The racking screw of a withdrawable circuit breaker turns in a fixed boss. When the fitter winds the breaker out, the screw is pulled rearward through that boss; your part sits on the screw in front of it and holds it back.

All lengths run forward from the boss's front face. The boss is 25 mm outside with a 16 mm bore. The screw is 16 mm thick and has a 5 mm cross hole at 5.1 mm. The square for the crank starts at 11 mm and must stay free. Two flat ribs, one above and one below the screw, stand 25 mm apart and reach 2 mm past the boss's face, so your part turns between them.

The normal pull is 860 N. With 25 N m on the crank it reaches 9.1 kN. The screw must still turn freely. Expect dust and −15 to +40 °C. Make 1,500 a year.

Between two ribs 25 mm apart, a turning ring can be 24 mm at most if it is to keep 0.5 mm of air on each side. I use all of that, because the outside diameter sets both the thrust face and the wall round the pin.

The face bears on the boss with 251 mm², so 9.1 kN gives 36 MPa. The 4 mm wall on each side gives the 5 mm pin 2 × 4 × 5 = 40 mm² to press on, or 228 MPa. That is high, but it occurs only with a forced crank, and drawn 11SMnPb30 bar stands it.

The ring is 10 mm long with the hole in its middle. It starts 0.1 mm off the boss, so the screw turns freely, and ends 0.9 mm before the crank's square.

It is a plain turned part: reamed, parted off, cross drilled and zinc plated. The free-cutting steel suits that work.

The model, in build123d:

```python
"""Screw collar. z runs forward along the screw; z = 0 is the ring's middle, 5.1 mm in front of the boss's face."""

from build123d import *

THROUGH = 800
SCREW_CORE_D = 16
COLLAR_D = 24
COLLAR_L = 10
SMALL_PIN = 5


def level(z):
    return Plane.XY.offset(z)


def rounds(plane, spots, diameter, length, mode=Mode.ADD):
    """Cylinders that stand on a plane; a negative length goes behind it."""
    with BuildSketch(plane) as sketch:
        with Locations(*spots):
            Circle(diameter / 2)
    extrude(sketch.sketch, amount=length, dir=plane.z_dir, mode=mode)


def disc(diameter, z0, z1, mode=Mode.ADD):
    rounds(level(z0), [(0, 0)], diameter, z1 - z0, mode)


def bore(diameter, z0=-THROUGH, z1=THROUGH):
    disc(diameter, z0, z1, Mode.SUBTRACT)


def about(middle, width):
    return middle - width / 2, middle + width / 2


def cross_hole(diameter, z=0, angle=90):
    with Locations(Pos(0, 0, z) * Rot(0, 0, angle) * Rot(0, 90, 0)):
        Cylinder(diameter / 2, THROUGH, mode=Mode.SUBTRACT)


with BuildPart() as part:
    disc(COLLAR_D, *about(0, COLLAR_L))
    bore(SCREW_CORE_D)
    cross_hole(SMALL_PIN)

result = part.part
```
